Two 115 V output coils are wound one over the other in the same chamber of a transformer bobbin. When they are connected in parallel, up to 124 V stands between the last layer of the inner coil and the first layer of the outer one. Something must part them.

What it has to work with:
- The chamber is 17.25 mm wide between its walls at mid-length and widens by 0.5° a side toward front and rear.
- The inner coil is 4.6 mm deep. The outer coil must end within 9.5 mm of the tube.
- The outer coil has 420 turns of wire, 0.392 mm over its enamel, in ten layers.
- Surface path between the coils at the walls: at least 2 mm.
- Working insulation is enough; both coils are on the safe side of the barrier.
- It goes on while the coils are being wound, and later sees varnish and up to 130 °C.

Quantity: 10,000 a year.

The weak place is not the middle but the edges, where a film cut to chamber width would leave the coils almost touching along the wall. So the film is slit wider than the chamber, and its feathered edges turn up both walls as cuffs. They stand 2.5 mm above the inner coil, which gives the path the brief asks for with 0.5 mm to spare, but only if no cut in the feathering leads straight through. In a single turn of film every cut would, and the coils would be little more than the film's thickness apart there. So the film is 0.1 mm thick and goes on in two turns, 0.2 mm in all, with cuts 5 mm apart and those of the second turn midway between those of the first.

Polyester film suits this: it is wound on between the two coils on the same machine, and the feathered edges let it turn the corner without creasing.

Thickness is set by the outer coil. Ten layers of 42 turns need 42 x 0.392 = 16.5 mm of width. Cuffs of 0.2 mm leave 16.85 mm, so the turns still fit; cuffs of 0.4 mm would leave them no play. In depth, 0.2 mm of film leaves 4.7 mm for ten layers that need 3.9.

CAD program (OpenSCAD, mm):

```openscad
// Interlayer. Over-wide film whose feathered edges turn up both walls and cuff the outer secondary.

$fn = 96;

CORE_H = 84;
LEG = 14;
TONGUE = 2 * LEG;
STACK = 37.5;
DRAFT = 0.5;
SLOPE = tan(DRAFT);
BORE_Y = STACK + 0.5;  // EI 84 bobbin
BORE_Z = TONGUE + 0.5;
WALL = 1.3;
TUBE_R = 1.2;
TUBE_Y = BORE_Y / 2 + WALL;
TUBE_Z = BORE_Z / 2 + WALL + TUBE_Y * SLOPE;
DIVIDER_X = 1.1;
CHAMBER_X = 18.35;
RAIL_Y = 33;
RAIL_DEPTH = 4.4;
COIL_W = CHAMBER_X - DIVIDER_X;
OUTER_BUILD = 9.5;
INNER_BUILD = 4.6;
FILM_T = 0.2;
CUFF_H = 2.5;
SWELL = 1.13;
BOW = 0.35;
ROUNDING = 0.9;
ARC_STEPS = 24;  // facets along each bowed side

// The room between two walls, drafted to front and rear, less an inset from each.
module chamber(inset = 0) {
    half = COIL_W / 2 - inset;
    reach = RAIL_Y + RAIL_DEPTH;
    wall = [for (y = [-reach, 0, reach]) [half + abs(y) * SLOPE, y]];
    linear_extrude(height = CORE_H, center = true)
        polygon(concat(wall, [for (p = wall) -p]));
}

// The outside of a coil of this build, with a wrap over it if one is given.
module coil_outline(build, wrap = 0) {
    crown = TUBE_Y + SWELL * build;
    z = TUBE_Z + build;
    sagitta = BOW * build;
    bow_r = (z * z + sagitta * sagitta) / (2 * sagitta);
    half_angle = asin(z / bow_r);
    side = [for (i = [0 : ARC_STEPS])
        let (a = half_angle * (2 * i / ARC_STEPS - 1))
        [crown - bow_r + bow_r * cos(a), bow_r * sin(a)]];
    corner_r = TUBE_R + ROUNDING * build;
    offset(r = corner_r + wrap)
        offset(delta = -corner_r)
            polygon(concat(side, [for (p = side) -p]));
}

// What is wound between two outlines, from wall to wall or an inset short of them.
// The first child is the inside outline, the second the outside one.
module layer(inset = 0) {
    intersection() {
        rotate([90, 0, 90])
            linear_extrude(height = 2 * COIL_W, center = true)
                difference() {
                    children(1);
                    children(0);
                }
        chamber(inset);
    }
}

module outer_secondary_winding() {
    layer(FILM_T) {
        coil_outline(INNER_BUILD, FILM_T);
        coil_outline(OUTER_BUILD);
    }
}

module film() {
    difference() {
        layer() {
            coil_outline(INNER_BUILD);
            coil_outline(INNER_BUILD, CUFF_H);
        }
        outer_secondary_winding();
    }
}

film();
```
